We need the gear that sits on the motor shaft of a geared servo and starts its reduction.

The shaft is plain, 3.175 mm across, and ends 10 mm in front of the motor's mounting face. The motor's own bearing boss takes up the first 4 mm. The mating wheel is hardened steel: module 0.5, 25 teeth, 20 degree pressure angle, profile shift -0.4. Its axis is 9.0 mm away, and its teeth lie between 7 and 9 mm from the mounting face. The ratio must be 25:11.

The motor turns at up to 5,000 rpm, reverses often and gives at most 0.112 N m. The gears run in grease. There is no flat or keyway on the shaft, and we won't add one. We build 6,000 servos a year, one of these in each.

The ratio and the wheel fix 11 teeth of module 0.5. So few teeth undercut below a shift of about +0.35, so I use +0.4, which also matches the wheel's -0.4 at 9.0 mm. The tips are shortened by 0.1 module to widen their lands, which gives 6.8 mm across.

With no key, the pinion holds by its press fit: a 3.16 mm bore on the 3.175 mm shaft. It is 4 mm long, flush with the shaft's end, so it overlaps the 2 mm wheel by 1 mm on each side and gains grip.

Only 0.7 mm of metal is left between bore and tooth root, and the press fit stretches it. A hard case would be brittle there, so the part is turned and hobbed from 42CrMo4, then hardened and tempered right through. The bore is ground last. Both ends are chamfered alike, so it can go on either way.

The model, in build123d:

```python
"""Motor pinion, on its own axis: z = 0 is its rear end, 6 mm in front of the motor's mounting face."""

import math
from collections import namedtuple
from build123d import *

def polar(start, distance, angle):
    """The point that lies a distance from start, at an angle from +x."""
    return start[0] + distance * math.cos(math.radians(angle)), start[1] + distance * math.sin(math.radians(angle))


ORIGIN = (0, 0)
Mesh = namedtuple("Mesh", "module pinion wheel z width angle")
MESHES = [  # the servo's five stages, from the motor on; only the first one's module and teeth are used here
    Mesh(0.5, 11, 25, -2, 2, 92),
    Mesh(0.5, 12, 36, 0.7, 2, 193),
    Mesh(0.6, 11, 41, 3.4, 2, 262),
    Mesh(0.8, 11, 34, -0.8, 3.5, 188),
    Mesh(1.0, 11, 37, -6.5, 5, 151),
]
PRESSURE_ANGLE = 20
SHIFT = 0.4  # plus on pinions, minus on wheels
TOPPING = 0.1  # modules off the pinion's tips, which widens their lands
PINION_BACKLASH = 0.03
LEAD, SMALL_LEAD = 0.3, 0.2  # lead-in chamfers
MOTOR_PINION_L, MOTOR_PINION_BORE = 4, 3.16


def turned(profile):
    """A solid of revolution about z from (radius, z) points."""
    with BuildPart() as part:
        with BuildSketch(Plane.XZ):
            Polygon(*profile, align=None)
        revolve(axis=Axis.Z)
    return part.part


def toothed(module, teeth, shift, backlash, tip=None, root=None):
    """An involute gear's outline with a tooth on +x; tip and root radii, if given, cut it down to a spline."""
    angle = math.radians(PRESSURE_ANGLE)
    pitch = module * teeth / 2
    base = pitch * math.cos(angle)
    tip = tip or pitch + module * (1 + shift)
    root = root or pitch - module * (1.25 - shift)
    thick = module * (math.pi / 2 + 2 * shift * math.tan(angle)) - backlash

    def flank(radius, side):
        roll = math.acos(min(base / radius, 1))
        half = thick / (2 * pitch) + math.tan(angle) - angle - math.tan(roll) + roll
        return polar(ORIGIN, radius, side * math.degrees(half))

    blend = 0.2 * module  # root radius
    start = max(base, root + blend)
    radii = [start + (tip - start) * share for share in (0, 0.1, 0.3, 0.6, 1)]
    flank_angle = math.degrees(math.atan2(*flank(start, 1)[::-1]))
    foot_angle = min(flank_angle + math.degrees(blend / root), 178 / teeth)
    with BuildLine() as tooth:
        for side in (-1, 1):
            Spline(*[flank(radius, side) for radius in radii])
            neck = flank(root + blend, side)
            if start > root + blend:
                Line(flank(start, side), neck)
            TangentArc(polar(ORIGIN, root, side * foot_angle), neck, tangent=polar(ORIGIN, 1, side * (foot_angle - 90)))
        ThreePointArc(flank(tip, -1), (tip, 0), flank(tip, 1))
        ThreePointArc(*[polar(ORIGIN, root, a) for a in (foot_angle, 180 / teeth, 360 / teeth - foot_angle)])
    with BuildSketch() as outline:
        with BuildLine():
            with PolarLocations(0, teeth):
                add(tooth.line)
        make_face()
    return outline.sketch


def pinion_d(mesh):
    return mesh.module * (mesh.pinion + 2 * (1 + SHIFT - TOPPING))


def ring_blank(bore, tip, length, lead, mouth=SMALL_LEAD):
    """Half section of a plain gear, alike from both ends, from its radii."""
    return [(bore + mouth, 0), (tip - lead, 0), (tip, lead), (tip, length - lead), (tip - lead, length), (bore + mouth, length),
            (bore, length - mouth), (bore, mouth)]


mesh = MESHES[0]
with BuildPart() as pinion:
    extrude(toothed(mesh.module, mesh.pinion, SHIFT, PINION_BACKLASH), MOTOR_PINION_L)
    add(turned(ring_blank(MOTOR_PINION_BORE / 2, pinion_d(mesh) / 2, MOTOR_PINION_L, LEAD)), mode=Mode.INTERSECT)

result = pinion.part
```
